Vibration on a machine tool can back off the cap nut of a cable gland, and then coolant gets in. Design the nut that locks it. It sits on the gland's barrel behind the cap nut and is tightened back against it.

The barrel is brass with an M20 × 1.5 thread 13 mm long. The cap nut covers the outer 8.5 mm of that and has 24 mm flats. Behind the thread lies a relief 2.5 mm wide. A second gland stands 31 mm away, centre to centre, with the same nuts. The fitter holds one nut with a spanner while turning the other. Coolant spray, no load other than the tightening. Two on each motor make 6,000 a year.

Thread length sets the thickness. After the cap nut's 8.5 mm, 4.5 mm of thread is left; a nut 4.5 mm thick uses all of it, three turns, and can run back over the relief.

Flats are 24 mm, the same as the cap nut's, so one size of spanner serves both. Over the corners that is 27.7 mm, which leaves 3.3 mm to the next gland's nut at 31 mm pitch. Both faces are chamfered at 30°, so the nut can go on either way round and its corners do not dig into the cap nut.

Brass matches the barrel: no corrosion couple in coolant, and the threads do not seize. Hexagon bar already has the flats, so the nut is bored, threaded, chamfered and parted on the lathe.

The part in FreeCAD (millimetres):

```python
"""Gland lock nut."""

from math import cos, radians, sin, tan

import FreeCAD as App
import Part
from FreeCAD import Vector

FRAME = 130
GLAND_D = 20
NUT_HEX = 24
LOCK_NUT_T = 4.5


def half_section(points):
    """The half section of a turned shape, from (diameter, z) corners."""
    corners = [Vector(d / 2, 0, z) for d, z in points]
    return Part.Face(Part.makePolygon(corners + corners[:1]))


def hexagon_envelope(flats, z0, z1):
    """The turned outline of a hexagon from z0 to z1, its corners chamfered at 30 degrees."""
    corners = flats / cos(radians(30)) + 0.2
    rise = (corners - flats + 0.4) / 2 * tan(radians(30)) * (1 if z1 > z0 else -1)
    return [(flats - 0.4, z0), (corners, z0 + rise), (corners, z1 - rise), (flats - 0.4, z1)]


flats = NUT_HEX
section = [(GLAND_D, 0), *hexagon_envelope(NUT_HEX, 0, LOCK_NUT_T), (GLAND_D, LOCK_NUT_T)]

turned = half_section(section).revolve(Vector(0, 0, 0), Vector(0, 0, 1), 360)

radius = flats / 2 / cos(radians(30))
corners = [
    Vector(radius * cos(radians(60 * i)), radius * sin(radians(60 * i)), -FRAME)
    for i in range(6)
]
hexagon = Part.Face(Part.makePolygon(corners + corners[:1]))
piece = turned.common(hexagon.extrude(Vector(0, 0, 2 * FRAME)))

result = piece
Part.show(result)
```
